The bow of a pipe saw rides above a deck, while its slides run below. This part joins two slides in line to the carriage plate overhead, through a slot in the deck.

Datum: the front slide's centre, on its top face; y rearward, z up. The rear slide is at y = 400. Each top is 60 x 60 mm, with M10 threads at ±18 across and ±17 along. The carriage's underside is at z = 100 and ends at y = 245. It has M10 screws at x = ±18, y = 180 and 225, and a 12 mm dowel at y = 125.

The deck's underside is at z = 30. Its slot is 68 mm wide and open to the rear; at full forward travel it starts at y = 85. The part is lowered in from above, and its screws are driven from there.

At worst the front slide pushes up with 4 kN. Flooded with sea water. 24 a year.

At full travel the front slide lies under solid deck, so the part can't simply be a block. It becomes an L with a long foot: a nose reaches forward under the deck, and a tail runs back to the rear slide.

The foot is 24 mm thick, which leaves 6 mm under the deck. A full M10 head would foul there, so the heads are sunk 10 mm, with 14 mm of metal below them. The upright starts at y = 90, 5 mm behind the slot's end. It is 60 mm wide, with 4 mm free on each side.

The nose bends most at its root: 4 kN x 90 mm on a modulus of 60 x 24² / 6 = 5,760 mm³ is 63 MPa. A 12 mm radius eases that corner. At the rear the upright slopes down to the tail and leaves the screws there open from above.

It is milled from 6061-T6. Four M10 threads and a reamed dowel hole in the top hold and place the carriage.

The part in build123d (millimetres):

```python
"""Carriage leg. Its nose reaches under the deck to the front slide, and its tail back to the rear one.
Here y is the whole saw's: the brief's datum, the front slide's centre, lies at y = 1295. x and z are as in the brief."""

import math
from build123d import *

SIDES = (1, -1)
G18, G14, G38, G12 = 9.73, 13.16, 16.66, 20.96
PITCH = {6: 1, 8: 1.25, 10: 1.5, 12: 1.75, 16: 2, G18: 0.907, G14: 1.337, G38: 1.337, G12: 1.814}
TAP_DRILL = {6: 5, 8: 6.8, 10: 8.5, 12: 10.2, 16: 14, G18: 8.8, G14: 11.8, G38: 15.25, G12: 19}
CLEAR = {6: 6.6, 8: 9, 10: 11, 12: 13.5, 16: 17.5}
LEG_THREAD = 29
EDGE_BREAK = 0.4  # at 45 degrees on cut edges, for hands, hoses and the powder coat
WEB_Y = 470  # rear face of the X web
REAR_Y = 2055  # front face of the rear plate
DOWEL_D, DOWEL_L, DOWEL_RUN_OUT = 12, 30, 17
FEED_BACK, FEED_FORE = 325, 790
BAR_X = 198
SLOT_Y = 590
SLIDE = (104, 60, 122)
SLIDE_TOP = 790
SLIDE_FLANGE = (100, 5)
SLIDE_Y = (WEB_Y + FEED_FORE + SLIDE_FLANGE[1] + SLIDE[1] / 2, REAR_Y - FEED_BACK - SLIDE_FLANGE[1] - SLIDE[1] / 2)
SLIDE_SCREWS = [(sx * 18, sy * 17) for sx in SIDES for sy in SIDES]
LEG_W, LEG_NOSE_T, LEG_ROOT_R, LEG_Y = 60, 24, 12, SLOT_Y + FEED_FORE + 5
CARRIAGE_Z = 890
CARRIAGE_END = 1540
LEG_DOWEL, LEG_SINK, LEG_TAPS = (BAR_X, 1420), (18, 10), [(s * 18, y) for s in SIDES for y in (1475, 1520)]


def corner(before, at, after):
    """Where the radius of a corner (x, y, r) starts, its middle and its end."""
    a, b, c = (Vector(*p[:2]) for p in (before, at, after))
    if len(at) < 3:
        return b, None, b
    u, v = (a - b).normalized(), (c - b).normalized()
    half = math.acos(u.dot(v)) / 2
    return b + u * at[2] / math.tan(half), b + (u + v).normalized() * at[2] * (1 / math.sin(half) - 1), b + v * at[2] / math.tan(half)


def joined(arcs):
    """The face inside arcs (start, middle, end) and the lines between them."""
    with BuildSketch() as flat:
        with BuildLine():
            for (start, middle, end), following in zip(arcs, arcs[1:] + arcs[:1]):
                if middle is not None:
                    ThreePointArc(start, middle, end)
                if (following[0] - end).length > 0.001:
                    Line(end, following[0])
        make_face()
    return flat.sketch


def outline(corners):
    """A polygon; a third number rounds that corner."""
    return joined([corner(corners[k - 1], at, corners[(k + 1) % len(corners)]) for k, at in enumerate(corners)])


def tapped(d, depth):
    """A blind thread with its drilled run-out, at each current location."""
    Hole(d / 2, depth)
    Hole(TAP_DRILL[d] / 2, depth + math.ceil(3 * PITCH[d]))


def dowel_hole():
    """Reamed for half a dowel, with the drill's run-out, at each current location."""
    Hole(DOWEL_D / 2, DOWEL_L / 2)
    Hole(DOWEL_D / 2 - 0.1, DOWEL_RUN_OUT)


def cut_edges(piece, axis=Axis.Z):
    """The edges that a flat piece has so far on its two outer faces along the axis."""
    levels = piece.edges().group_by(axis)
    return levels[0] + levels[-1]


nose, tail, top = SLIDE_Y[0] - SLIDE[1] / 2, SLIDE_Y[1] + SLIDE[1] / 2, CARRIAGE_Z - SLIDE_TOP
with BuildPart() as leg:
    side = outline([(nose, 0), (tail, 0), (tail, LEG_NOSE_T), (tail - 1.5 * SLIDE[1], LEG_NOSE_T, 2 * LEG_ROOT_R), (CARRIAGE_END, top), (LEG_Y, top), (LEG_Y, LEG_NOSE_T, LEG_ROOT_R), (nose, LEG_NOSE_T)])
    extrude(Plane.YZ * side, LEG_W / 2, both=True)
    chamfer(cut_edges(leg, Axis.X), EDGE_BREAK)
    with Locations(*[(x, centre + y, LEG_NOSE_T) for centre in SLIDE_Y for x, y in SLIDE_SCREWS]):
        CounterBoreHole(CLEAR[10] / 2, LEG_SINK[0] / 2, LEG_SINK[1])
    with Locations(*[(*p, top) for p in LEG_TAPS]):
        tapped(10, LEG_THREAD)
    with Locations((0, LEG_DOWEL[1], top)):
        dowel_hole()

result = leg.part
```
